We need a landing leg for a racing quadcopter, one under each motor, 4,000 a year.

It hangs from the flat underside of the arm, 37 mm above the ground. Take the motor's axis as zero and measure outward along the arm. The arm has countersunk M2 holes at -7.5 and +7.5 mm, and the screws reach 2.9 mm below its underside. Heads of the motor's own screws stand 1.7 mm below that face and come within 2.8 mm of the arm's centre plane on both sides.

The foot should touch down outboard of the arm's screws for a wide stance, yet well inside the 62 mm propeller radius. A hard landing puts 17 N straight up into it. The leg stands in the propeller's wash, so it should block little air and weigh little. It lands on grass and grit.

The screw heads leave 5.6 mm between them, so the leg is 5 mm thick and clears them by about 0.3 mm a side. Aluminium 6061 plate, routed flat and anodised, suits that. The two M2 holes are tapped into the top edge, 3.6 mm deep for 2.9 mm of screw, with 1.5 mm of wall each side.

The foot is a 2.5 mm radius tip, 21.6 mm outboard. Two rails run up from it, leaning 41.3 and 20.5 degrees, and spread until the inner one meets the top bar under the inner screw. The load then travels along the rails instead of bending a single strut. The outer rail takes at most 1.86 × 17 = 32 N in compression, over 1.3 × 5 mm: 5 MPa. The rails' centre lines meet 5.3 mm outboard of the foot's centre, so the load also bends them, by 17 × 5.3 = 90 N mm. Even if one rail took all of that, with its section modulus of 5 × 1.3² / 6 = 1.41 mm³, it would add 64 MPa: 69 MPa in all, where 6061-T6 yields at about 240. Two rungs tie the slender rails together, and the open ladder lets the wash through. The top bar is 5.2 mm deep, which leaves 1.6 mm under the threads.

The part in FreeCAD (millimetres):

```python
"""Leg."""

import math

import FreeCAD as App
import Part
from FreeCAD import Vector

LEG_H = 37  # from the ground, y = 0, to the arm's underside
INSIDE_R = 1.1  # inside corners, for a 2 mm cutter
LEAD_IN = 0.2  # chamfer at the mouth of a tapped hole
LEG_T = 5
LEG_SCREW = 7.5  # to each side of the motor's axis
LEG_HEAD = 5.2  # depth of the bar that takes the screws
LEG_TIP = (21.6, 2.5)  # centre of the round tip, which touches the ground
LEG_LEAN = (41.3, 20.5)  # inner and outer edge, from upright
LEG_RAIL = 1.3
LEG_RUNGS = (14.3, 24.5)
LEG_TAP = 3.6


def rounded(corners, radius=0):
    """A face through corners (x, y) or (x, y, radius)."""
    points = [Vector(c[0], c[1], 0) for c in corners]
    runs = []
    for k, corner in enumerate(corners):
        here, r = points[k], corner[2] if len(corner) > 2 else radius
        if not r:
            runs.append((here, None, here))
            continue
        back = (points[k - 1] - here).normalize()
        on = (points[(k + 1) % len(points)] - here).normalize()
        half = back.getAngle(on) / 2
        middle = here + (back + on).normalize() * (r / math.sin(half) - r)
        runs.append((here + back * (r / math.tan(half)), middle, here + on * (r / math.tan(half))))
    edges = []
    for (start, middle, end), following in zip(runs, runs[1:] + runs[:1]):
        if middle is not None:
            edges.append(Part.Arc(start, middle, end).toShape())
        edges.append(Part.LineSegment(end, following[0]).toShape())
    return Part.Face(Part.Wire(edges))


def tapped_hole(d, depth, place, direction):
    """From place along direction, with its lead-in."""
    mouth = Part.makeCone(d / 2 + LEAD_IN, d / 2, LEAD_IN, place, direction)
    bore = Part.makeCylinder(d / 2, depth - LEAD_IN, place + direction * LEAD_IN, direction)
    return mouth.fuse(bore)


def leg_edge(which, y, inset=0):
    """x of the inner (0) or outer (1) edge at height y; both touch the round tip."""
    lean, (tip_x, tip_r) = math.radians(LEG_LEAN[which]), LEG_TIP
    return tip_x - (y - tip_r) * math.tan(lean) + (1 if which else -1) * (tip_r - inset) / math.cos(lean)


def leg_outline():
    def apex(inset):
        slopes = [math.tan(math.radians(lean)) for lean in LEG_LEAN]
        y = (leg_edge(0, 0, inset) - leg_edge(1, 0, inset)) / (slopes[0] - slopes[1])
        return leg_edge(0, y, inset), y, LEG_TIP[1] - inset

    def across(y):
        return [(leg_edge(0, y, LEG_RAIL), y), (leg_edge(1, y, LEG_RAIL), y)]

    under_head, head_end = LEG_H - LEG_HEAD, -LEG_SCREW - 2
    outline = rounded([
        apex(0),
        (leg_edge(1, LEG_H), LEG_H, 0),
        (head_end, LEG_H, 0),
        (head_end, under_head, 0.5),
        (leg_edge(0, under_head), under_head, INSIDE_R),
    ])
    windows = [rounded([apex(LEG_RAIL)] + across(LEG_RUNGS[0] - LEG_RAIL / 2)[::-1], INSIDE_R)]
    for low, high in ((LEG_RUNGS[0], LEG_RUNGS[1] - LEG_RAIL / 2), (LEG_RUNGS[1], under_head)):
        windows.append(rounded(across(low + LEG_RAIL / 2) + across(high)[::-1], INSIDE_R))
    return outline.cut(windows).Faces[0]


leg = leg_outline().translated(Vector(0, 0, -LEG_T / 2)).extrude(Vector(0, 0, LEG_T))
for x in (-LEG_SCREW, LEG_SCREW):
    leg = leg.cut(tapped_hole(2, LEG_TAP, Vector(x, LEG_H, 0), Vector(0, -1, 0)))

result = leg
Part.show(result)
```
